Minced meat is pressed down a polished steel canister by a piston, and this ring closes the gap between them.

- Canister bore: 140 mm, with a flared rim that the ring enters from above at every filling.
- Piston: 138.6 mm in diameter, with a groove 131 mm in diameter and 8 mm wide. The groove has fixed walls, so the ring must go over the piston's edge by hand.
- Meat presses from below with 1.5 bar at work, and about 6.4 bar if the spout is blocked. Above the piston is air.
- It must wipe the wall on the way down and not drag heavily on the way up.
- Fat, salt, cold meat, then hot water and detergent; food contact.
- Taken off for washing every day.
- One in each machine: 3,000 a year.

Getting over the piston's edge stretches the ring from 131 to 138.6 mm, about 6 %. Silicone does that daily and stands fat and hot water.

A solid ring tight enough for a blocked spout would drag on every stroke. I use a lip instead. Its free radius is 71.2 mm, 1.2 mm more than the bore's, so it always touches. A hollow 5 mm deep opens toward the meat, and the pressure in it spreads the lip against the wall. On the return stroke there is no such pressure and the lip relaxes.

The ring is wider than the bore up to 5 mm from its lower face, and the hollow goes just as deep. Above a hollow of only 2.5 mm, solid silicone 5.7 mm wide would be squeezed into the 4.5 mm between groove and wall, and it would drag both ways. At 5 mm only the lip is wider than the bore, and it has the hollow to bend into; 2 mm of solid ring remain above it.

The lip is widest on a short band, with a bevel below it to enter the flared rim. Above the band the ring tapers in to 137.6 mm, inside the piston's own diameter. It is 7 mm high, which leaves 1 mm in the groove for cleaning and easy fitting. It is compression moulded, with the parting line kept off the band.

CAD program (FreeCAD, mm):

```python
"""Seal. A lip ring, drawn at its free size; the meat gets into its hollow and spreads it."""

import FreeCAD as App
import Part
from FreeCAD import Vector

BORE = 140
PLUNGER_D = 138.6
GROOVE_D = 131
SEAL_H, SEAL_SQUEEZE, SEAL_BAND, SEAL_LIP = 7, 1.2, 3, 1.2
SEAL_HOLLOW = 5  # up to where the ring is no wider than the bore


def turned(points):
    """A solid of revolution about z from its (radius, z) outline."""
    outline = Part.makePolygon([Vector(r, 0, z) for r, z in [*points, points[0]]])
    return Part.Face(outline).revolve(Vector(0, 0, 0), Vector(0, 0, 1), 360)


inside, lip = GROOVE_D / 2, BORE / 2 + SEAL_SQUEEZE
hollow = [(inside + SEAL_LIP, 0), (inside + 2 * SEAL_LIP, SEAL_HOLLOW), (lip - 2 * SEAL_LIP, SEAL_HOLLOW), (lip - SEAL_LIP, 0)]

result = turned([(inside, 0), *hollow, (lip - SEAL_LIP / 2, 0), (lip, SEAL_LIP), (lip, SEAL_BAND), (PLUNGER_D / 2 - 0.5, SEAL_H), (inside, SEAL_H)])
Part.show(result)
```
